Design the piece that ties a toothed belt to a slider. The belt is open, GT2, 2 mm pitch, 6 wide, and both its ends meet here. Measure y from the slider's rear face, x from its middle, z from the arm's underside. The belt run lies at x 6.1, z 4.75 to 10.75, with a tooth at y 1.5, in a tunnel that reaches from x -9.2 to 9.5, and from the arm's floor at z 3 to its roof at z 13. The belt's other run passes through the tunnel at x -6.1. The slider has M2.5 threads at x ±8.6, z 16.5. It also has a 12 mm bore at z 20.5, in which a bearing's rear face lies at y -14.5. Its outer ring, 9.3 inside, must be kept in, its inner ring, 9.2 outside, must turn freely, and a 4 mm square rod passes through and turns with it. A home switch at the end of travel wants a thin vane behind the slider, near x 0, at z 25 to 28.5. The drive peaks at 35 N on top of 20 N belt tension. 100 a year.

Three jobs in one small shape, with ribs under a millimetre, suit nylon powder printing; it needs no tool.

The jaw is 26 long with a slit open below, so it is pressed down over both belt ends before it goes into the slider. Thirteen ribs, 0.8 wide at 2 mm pitch, stand midway between the teeth. The ends meet at the middle rib and each bears on six. At the peak that is 55 / 6 = 9.2 N a rib. With a lever of 0.7 at most the root sees 9.2 x 0.7 / (6 x 0.8² / 6) = 10 MPa, modest for PA12.

A 3 mm plate takes the two screws. From it a sleeve, 11.6 outside and 10 inside, reaches 14.3 into the bore. It keeps the bearing's outer ring in with 0.2 play and clears the rod. The inner ring it clears by 0.4 a side, because the 2.9 screw holes let the clamp sit 0.2 off centre. A sleeve 9.4 inside would have only 0.1 a side there, and could rub on that ring; 10 leaves 0.2 at worst and a wall of 0.8. A vane 1.6 thick and 7 long sticks out behind for the switch.

CAD program (OpenSCAD, mm):

```openscad
// Y clamp. Is pressed down over both ends of the Y belt, and then slid into the slider; retains the pulley's rear bearing and carries the home flag; y from the slider's rear face.

$fn = 96;
eps = 0.01;

SIDES = [-1, 1];
CLEAR = 2.9;  // for M2.5
BELT_PITCH = 2;
BELT_BACK = 0.63;
BELT_TOOTH = 0.75;
PITCH_LINE = 0.254;
TEETH = 20;
BELT_W = 6;
PULLEY_R = TEETH * BELT_PITCH / (2 * PI) - PITCH_LINE;
IDLER_L = 9.5;
CHANNEL_T = 3;
ROD_Z = 20.5;
Y_MOTOR_Y = 70;
Y_BELT_Z = CHANNEL_T + IDLER_L / 2;
COLUMN_Y = -41;
SLIDER_Y = [-6.5, 29.5];
SLIDER_Z = [3.6, 28.4];
TUNNEL = [-9.2, 9.5, 13];
PULLEY_BEARING = [8, 12, 3.5];
Z_BELT_Y = 9;
BELT_SLOT = 5;
YOKE_SCREWS = [for (s = SIDES) [s * 8.6, 16.5]];
Y_CLAMP_L = 26;

BEARING_Y = [Z_BELT_Y - BELT_SLOT / 2 - PULLEY_BEARING[2], Z_BELT_Y + BELT_SLOT / 2];

floor_z = Y_BELT_Z - BELT_W / 2;
spigot = BEARING_Y[1] + PULLEY_BEARING[2] + 0.2 - SLIDER_Y[1];

module rect(x0, x1, y0, y1, r = 0) {
    translate([x0, y0])
        if (r > 0)
            offset(r) offset(delta = -r) square([x1 - x0, y1 - y0]);
        else
            square([x1 - x0, y1 - y0]);
}

module rounds(points, d) {
    for (p = points) translate(p) circle(d = d);
}

module block(x0, x1, y0, y1, z0, z1) {
    translate([x0, y0, z0]) cube([x1 - x0, y1 - y0, z1 - z0]);
}

// Sketch plane (x, z) at that y; it extrudes to the front.
module across(y) {
    translate([0, y, 0]) rotate([90, 0, 0]) children();
}

// Room for one run of a GT2 belt along X at y = -r, with a rib midway between its teeth, one of which stands at x = phase.
// Open at both ends and at the bottom.
module belt_slit(r, x0, x1, phase, z0, z1) {
    first = x0 + (phase + BELT_PITCH / 2 - x0) % BELT_PITCH;
    translate([0, 0, z0 - eps])
        linear_extrude(z1 - z0 + eps)
            difference() {
                rect(x0 - eps, x1 + eps, -r - BELT_BACK, -r + BELT_TOOTH + 0.05);
                for (n = [0 : floor((x1 - x0) / BELT_PITCH) - 1]) {
                    x = first + n * BELT_PITCH;
                    rect(x - 0.4, x + 0.4, -r + 0.1, -r + 1);
                }
            }
}

module clamp() {
    difference() {
        union() {
            across(3)
                linear_extrude(3)
                    difference() {
                        union() {
                            rect(-7.8, 7.8, TUNNEL[2] - 1.5, SLIDER_Z[1]);
                            rect(-11.5, 11.5, YOKE_SCREWS[0][1] - 3, YOKE_SCREWS[0][1] + 3, 1);
                        }
                        rounds(YOKE_SCREWS, CLEAR);
                    }
            across(eps)
                linear_extrude(eps - spigot)
                    rounds([[0, ROD_Z]], PULLEY_BEARING[1] - 0.4);
        }
        // clears the bearing's inner ring, even with the clamp 0.2 off centre
        across(3 + eps)
            linear_extrude(3 - spigot + 2 * eps)
                rounds([[0, ROD_Z]], 10);
    }
    difference() {
        block(2.5, 9, 3 - Y_CLAMP_L, 3, floor_z - 0.5, TUNNEL[2] - 0.2);
        rotate([0, 0, 90])
            belt_slit(PULLEY_R, 3 - Y_CLAMP_L, 3, Y_MOTOR_Y - COLUMN_Y - SLIDER_Y[1],
                      floor_z - 0.5, floor_z + BELT_W + 0.1);
    }
    block(-0.8, 0.8, 3, 10, 25.4, SLIDER_Z[1]);
}

clamp();
```
